This body holds a small robot hand together. Datum: the gripper servo's shaft as z, the body's top face at z = 0, x toward the wrist, y along the jaws' travel (mm).

- Gripper servo, inserted from below: case 40 x 20 along y, its middle at y = -10. Boss top at z = -2, 13 across tapering to 12. One ear is fixed from below at x = ±5, y = 14, upper face at z = -11, with 2.9 tapping screws.
- A crank hub, 8.8 across, turns through the top face.
- Two jaws hook round a front wall with its face at x = -13: rail to x = -11 and z = 1.2, tongue from z = -16 to -14.4, to x = -11.6. Each jaw's guide starts 3 from the middle, is 22 long and moves out 16.5.
- Wrist shaft along x at z = -10: 24-tooth spline, 5.9 across, 3 long, from x = 18.7. Its M3 screw is driven from the front.
- A spare lead is tied at the top rear.
- 0.25 N m bending on the wrist shaft; 1,000 a year.

The servo comes in from below and the jaws run along one side, so the body is a channel, 20.4 mm wide inside. At this volume an ABS moulding gives guide, spline and servo mount in one piece. The core forms the channel. One slide forms the guide face without draft, and the other forms the neck.

The body is 65 mm long. With the jaws fully open, about 13 mm of each guide is still on the wall.

The neck is 10.5 mm across, with the spline moulded in. At 0.25 N m its tube section sees 250 / 102 mm³ = 2.5 MPa. Holes through both walls, 6.8 mm across at the front face and narrowing to 6.2 mm at the screw's seat, let the neck's screw and its driver pass from the front before the servo is in.

A collar under the top face centres the servo's boss, so the crank hub runs true in its hole with 0.3 mm round it. Two posts take the inner ear. Of two ears on the rear wall, each with a moulded hole, one takes the lead's tie.

CAD program (build123d, mm):

```python
"""Gripper body. A channel for a standard servo. Its front wall, with a rail above and a tongue below, guides the jaws."""

import math
from build123d import *

SHAFT_OFF = 10  # shaft from the middle of the case
EAR_Z = 26
EAR_T = 2.5
EAR_PITCH_X = 48
EAR_PITCH_Y = 10
BOSS_D = 13
BOSS_H = 1.5
BOSS_TAPER = 0.5
LOW_BOSS = 37.5
SPLINE_D, SPLINE_ROOT, SPLINE_H, SPLINE_LEAD = 5.9, 5.4, 3, 0.3
HORN_GAP = 0.3
M3_CLEAR = 3.2
POST_D = 6
POST_PILOT = 2.3
GRIP_L, GRIP_WALL, GRIP_ROOM, GRIP_DEPTH = 65, 2, 20.4, 20.5
GUIDE_X, GUIDE_DEPTH, RAIL_W, RAIL_H, TONGUE_W, TONGUE_H = -13, 16, 2, 1.2, 1.4, 1.6
MOUNT_Y, MOUNT_W, MOUNT_H, MOUNT_HOLE = 29.3, 6, 7, 3
ROLL_Z, NECK_D, NECK_RISE = -10, 10.5, 6.5  # the neck on the roll servo's spline; its rise is from the servo's boss to the body
NECK_WEB, ACCESS_D, COLLAR_D, COLLAR_H, COLLAR_PLAY, HUB_PLAY = 2, 6.2, 15.5, 1.3, 0.05, 0.3
DRAFT = 0.6
INSIDE_R = 0.6
DRIVE_HUB = 8.8
GRIP_BACK = GRIP_ROOM / 2 + GRIP_WALL
NECK_SEAT = NECK_RISE - SPLINE_H - NECK_WEB  # of the screw's head, from the body's back
GRIP_SERVO_Z = -GRIP_WALL - LOW_BOSS
LEAD_IN = 0.4  # chamfer of holes and hubs that take a part
UP = (Align.CENTER, Align.CENTER, Align.MIN)
DOWN = (Align.CENTER, Align.CENTER, Align.MAX)
EAR_HOLES = [(-SHAFT_OFF + i * EAR_PITCH_X / 2, j * EAR_PITCH_Y / 2) for i in (-1, 1) for j in (-1, 1)]


def lean(height, angle=DRAFT):
    """How far a drafted face moves over its height."""
    return height * math.tan(math.radians(angle))


def mouth(diameter):
    """The lead-in of a hole that runs along +z from z = 0."""
    with BuildPart() as cone:
        Cone(diameter / 2 + LEAD_IN, diameter / 2 - LEAD_IN, 2 * LEAD_IN, align=UP)
    return cone.part


def screw_post(height):
    """A post for a 2.9 tapping screw, which enters at z = 0."""
    with BuildPart() as post:
        Cone(POST_D / 2, POST_D / 2 + lean(height), height, align=UP)
    return post.part


def pilot_hole(height):
    """The hole of a post, cored to its root; it has its size halfway along the screw."""
    entry = POST_PILOT / 2 + lean(POST_PILOT * 1.5)
    with BuildPart() as hole:
        Cone(entry, entry - lean(height), height, align=UP)
        add(mouth(2 * entry))
    return hole.part


def spline_section(teeth):
    """The servo output spline: 25T on metal-geared servos, 24T on the others."""
    with BuildSketch() as section:
        Polygon(*[Vector((SPLINE_D, SPLINE_ROOT)[i % 2] / 2, 0).rotate(Axis.Z, i * 180 / teeth) for i in range(2 * teeth)], align=None)
    return section.sketch


def spline_socket(teeth):
    """What a hub gives up for the spline, which comes in along +z from z = 0."""
    with BuildPart() as socket:
        extrude(spline_section(teeth), SPLINE_H - HORN_GAP)
        Cone(SPLINE_ROOT / 2 + SPLINE_LEAD, SPLINE_ROOT / 2 - SPLINE_LEAD, 2 * SPLINE_LEAD, align=UP)
    return socket.part


def gripper_ends():
    """The body's length with the draft of its ends, as a prism along x."""
    with BuildPart() as ends:
        with BuildSketch(Plane.YZ):
            half, top = GRIP_L / 2, GRIP_L / 2 - lean(GRIP_DEPTH + MOUNT_H)
            Polygon((-half, -GRIP_DEPTH), (half, -GRIP_DEPTH), (top, MOUNT_H), (-top, MOUNT_H), align=None)
        extrude(amount=GRIP_ROOM, both=True)
    return ends.part


def channel_outline():
    """The inside of the gripper's channel in x and z, from the tongue round to the foot of the rear wall."""
    inner, step = GRIP_ROOM / 2, TONGUE_H - GUIDE_DEPTH
    return [(GUIDE_X + TONGUE_W, -GUIDE_DEPTH), (GUIDE_X + TONGUE_W, step), (-inner - lean(-step - GRIP_WALL), step), (-inner, -GRIP_WALL),
            (inner, -GRIP_WALL), (inner + lean(GRIP_DEPTH - GRIP_WALL), -GRIP_DEPTH)]


def neck_access():
    """The way of the neck's screw and its driver through both walls.."""
    depth = GRIP_BACK + NECK_SEAT - GUIDE_X
    with BuildPart() as hole:
        with Locations(Plane.YZ.offset(GUIDE_X) * Pos(0, ROLL_Z)):
            Cone(ACCESS_D / 2 + lean(depth), ACCESS_D / 2, depth, align=UP)
    return hole.part


inner = GRIP_ROOM / 2
post_z = GRIP_SERVO_Z + EAR_Z + EAR_T
with BuildPart() as body:
    with BuildSketch(Plane.XZ) as section:
        Polygon((GUIDE_X, -GUIDE_DEPTH), *channel_outline(), (GRIP_BACK, -GRIP_DEPTH), (GRIP_BACK, MOUNT_H), (inner + lean(MOUNT_H), MOUNT_H), (inner, 0),
                (GUIDE_X + RAIL_W, 0), (GUIDE_X + RAIL_W, RAIL_H), (GUIDE_X, RAIL_H), align=None)
        fillet([section.vertices().sort_by_distance((x, -GRIP_WALL))[0] for x in (-inner, inner)], INSIDE_R)
    extrude(amount=GRIP_L / 2, both=True)
    add(gripper_ends(), mode=Mode.INTERSECT)
    # Of the rear wall's upstand, two mounting ears stay
    with BuildSketch(Plane.YZ.offset(inner)):
        gap = MOUNT_Y - MOUNT_W / 2
        Polygon((-gap, 0), (gap, 0), (gap + lean(MOUNT_H), MOUNT_H), (-gap - lean(MOUNT_H), MOUNT_H), align=None)
    extrude(amount=GRIP_WALL, mode=Mode.SUBTRACT)
    fillet(body.edges().filter_by(Axis.X).group_by(Axis.Z)[-1], 2)
    with BuildSketch(Plane.YZ.offset(inner)):
        with Locations((0, MOUNT_H - MOUNT_W / 2)), GridLocations(2 * MOUNT_Y, 0, 2, 1):
            Circle(MOUNT_HOLE / 2)
    extrude(amount=GRIP_WALL, mode=Mode.SUBTRACT)
    # The neck takes the roll servo's 24T spline
    back, neck = Plane.YZ.offset(GRIP_BACK) * Pos(0, ROLL_Z), NECK_RISE - HORN_GAP
    with Locations(back):
        Cone(NECK_D / 2 + lean(neck, 1), NECK_D / 2, neck, align=UP)
    fillet(body.edges(Select.LAST).filter_by(GeomType.CIRCLE).sort_by(Axis.X)[0], INSIDE_R)
    with Locations(back * Pos(0, 0, neck)):
        add(spline_socket(24), rotation=(180, 0, 0), mode=Mode.SUBTRACT)
        Cylinder(M3_CLEAR / 2, neck, align=DOWN, mode=Mode.SUBTRACT)
    add(neck_access(), mode=Mode.SUBTRACT)
    # A collar centres the gripper servo's boss under the drive disc
    seat = BOSS_D / 2 - BOSS_TAPER + COLLAR_PLAY
    with Locations((0, 0, -GRIP_WALL)):
        Cylinder(COLLAR_D / 2, COLLAR_H, align=DOWN)
        Cone(seat + BOSS_TAPER * COLLAR_H / BOSS_H, seat, COLLAR_H, align=DOWN, mode=Mode.SUBTRACT)
    # Two posts for the servo's inner ear
    with Locations(*[(y, x, post_z) for x, y in EAR_HOLES if x > 0]):
        add(screw_post(-post_z - GRIP_WALL))
        add(pilot_hole(-post_z - GRIP_WALL), mode=Mode.SUBTRACT)
    # The drive disc's hub turns in the face
    Cylinder(DRIVE_HUB / 2 + HUB_PLAY, GRIP_WALL, align=DOWN, mode=Mode.SUBTRACT)
    add(mouth(DRIVE_HUB + 2 * HUB_PLAY), rotation=(180, 0, 0), mode=Mode.SUBTRACT)

result = body.part
```
